On a toy road roller, this piece closes the body's nose and carries the two rails of the drum frame. Heights are from the ground. The body's sides are 35 mm apart inside and 2.5 mm thick, with 6 mm notches in their front edges at 33 mm; they are lowered from above, and their front steps come down to 16 mm. The body's floor has its top face at 11.3 mm and ends in a neck 20 mm wide behind a wider head. A deck edge lies behind at 36 mm, with a pilot slot in its middle for a 2.3 mm screw that comes through this piece. The rails' inner faces are 71 mm apart, with upright slots of 10 x 2.46 mm at 16.5 mm. A hand on the roof makes each rail twist its joint with 194 N mm. The windscreen starts at 41.5 mm, and the drum turns 5 mm ahead of the sides' front edges. 20,000 a year, no glue.

The drum's moment, 2 x 194 = 388 N mm, must get from the rails into the body. One plate does both jobs, so no extra seam lies in that path. It is laser cut from 4 mm plywood with the face grain upright, as the moment bends it that way.

A notch 20 mm wide lets the foot straddle the floor's neck; the floor's head holds the foot and the deck's edge holds the top. Low necks, 4 to 16 mm above ground, lead out to an ear for each rail. The 8.5 mm gap beside the panel lets the side come down.

Each rail tab is 10.1 mm wide. Its slits stop at the shoulder, to leave the twisted root whole. Even so, in the sides' 2.5 mm sheet the root would see 194 / (0.282 x 10 x 2.5²) = 11 MPa of shear and the neck 9, against about 7 for basswood. The joint would bear roughly 60 % of the full hand load. In 4 mm sheet the root sees 194 / (0.258 x 10 x 4²) = 4.7 MPa, and the neck 194 / (0.267 x 12 x 4²) = 3.8, so the joint bears 7 / 4.7 = 1.5 times the hand load.

The panel's back stays against the deck's edge. The added 1.5 mm stands ahead of the sides' front edges and leaves 3.5 mm to the drum. A 12 mm screw has 8 mm of its length in the deck. The tabs are still 2.5 mm long, as the sides and rails are that thick. The rails' designer is asked to widen the slots for this panel forward, from 2.46 to 3.96 mm. The floor's designer is asked for a neck 1.5 mm longer, which leaves 1.4 mm between the floor's head and the round of the drum's discs, and 1.8 mm to the slats that turn in front of it. Both changes must be made before this panel is cut, as it does not go into slots and a neck for 2.5 mm sheet.

CAD program (OpenSCAD, mm):

```openscad
// Front panel. The body's nose, whose foot spreads into the frame's rear crossbar with an ear for each rail. X is the height above the ground.

$fn = 96;

PLY = 2.5;  // the measured sheet of the pieces round this one, which its tabs go through
SHEET = 4;  // the measured thickness of this panel's own sheet, for the twisted roots of the rail tabs; the rails' slots and the floor's neck must follow it
GRIP = 0.1;  // a tab is this much wider than its slot or notch; the kerf is set for it on a test comb
LEAD_IN = 0.3;
FINGER = 6;  // plain tab in an edge notch
SLIT = 0.3;  // relief slits let tabs and notches yield
SPLIT_PITCH = 2.8;
BODY_WIDTH = 40;
INNER_WIDTH = BODY_WIDTH - 2 * PLY;
AXLE_Z = 23;
SILL_Z = 4;
FRONT_TOP_Z = 41;
FRONT_TAB_Z = 33;
CORNER = 2;
BAY = 23.4;  // between floor and deck: clears the gear motor, and its nuts across their corners
FLOOR_Z = AXLE_Z - (BAY + PLY) / 2;  // middle planes
DECK_Z = AXLE_Z + (BAY + PLY) / 2;
LAP_WIDTH = 20;
SCREW_CLEAR = 2.5;
FRAME_WIDTH = 76;
FRAME_INNER = FRAME_WIDTH - 2 * PLY;
REAR_BAR_TAB = 10;
REAR_BAR_TAB_Z = 16.5;
SADDLE_Z = 16;
SADDLE_WIDTH = 52;
EAR_Z = 26;
EPS = 0.01;

// Places at the two ends of a strip along Y, facing outward.
module both_ends(length, x = 0) {
    for (side = [-1, 1])
        translate([x, side * length / 2]) rotate(side * 90) children();
}

// A rectangle along +X from the origin, centred across it.
module from_left(length, width) {
    translate([0, -width / 2]) square([length, width]);
}

// A tab along +X from a shoulder at the origin, with lead-in corners.
module tab(width) {
    w = (width + GRIP) / 2;
    polygon([
        [-EPS, -w], [PLY - LEAD_IN, -w], [PLY, -w + LEAD_IN],
        [PLY, w - LEAD_IN], [PLY - LEAD_IN, w], [-EPS, w]
    ]);
}

// An ear on the +Y side, rounded at its inner top corner.
module ear() {
    width = (FRAME_INNER - SADDLE_WIDTH) / 2;
    translate([SILL_Z, SADDLE_WIDTH / 2]) hull() {
        square([EAR_Z - SILL_Z - CORNER, width]);
        translate([0, CORNER]) square([EAR_Z - SILL_Z, width - CORNER]);
        translate([EAR_Z - SILL_Z - CORNER, CORNER]) circle(CORNER);
    }
}

// The floor's notch in the sill, with a chamfered mouth.
module floor_notch() {
    w = LAP_WIDTH / 2;
    c = 2 * LEAD_IN;
    top = FLOOR_Z + PLY / 2;
    polygon([
        [SILL_Z - EPS, -w - c - EPS], [SILL_Z + c, -w], [top, -w],
        [top, w], [SILL_Z + c, w], [SILL_Z - EPS, w + c + EPS]
    ]);
}

// Panel and crossbar are one piece, so the drum's moment is held between floor and deck
module outline() {
    difference() {
        union() {
            translate([SILL_Z, 0]) from_left(SADDLE_Z - SILL_Z, FRAME_INNER);
            ear();
            mirror([0, 1]) ear();
            translate([SILL_Z, 0]) from_left(FRONT_TOP_Z - SILL_Z, INNER_WIDTH);
            both_ends(INNER_WIDTH, FRONT_TAB_Z) tab(FINGER);
            both_ends(FRAME_INNER, REAR_BAR_TAB_Z) tab(REAR_BAR_TAB);
        }
        floor_notch();
        both_ends(FRAME_INNER, REAR_BAR_TAB_Z)
            for (side = [-1, 1])  // these slits end at the shoulder and leave the twisted root whole
                translate([0, side * SPLIT_PITCH / 2]) from_left(PLY + EPS, SLIT);
        translate([DECK_Z, 0]) circle(SCREW_CLEAR / 2);
    }
}

linear_extrude(SHEET) outline();
```
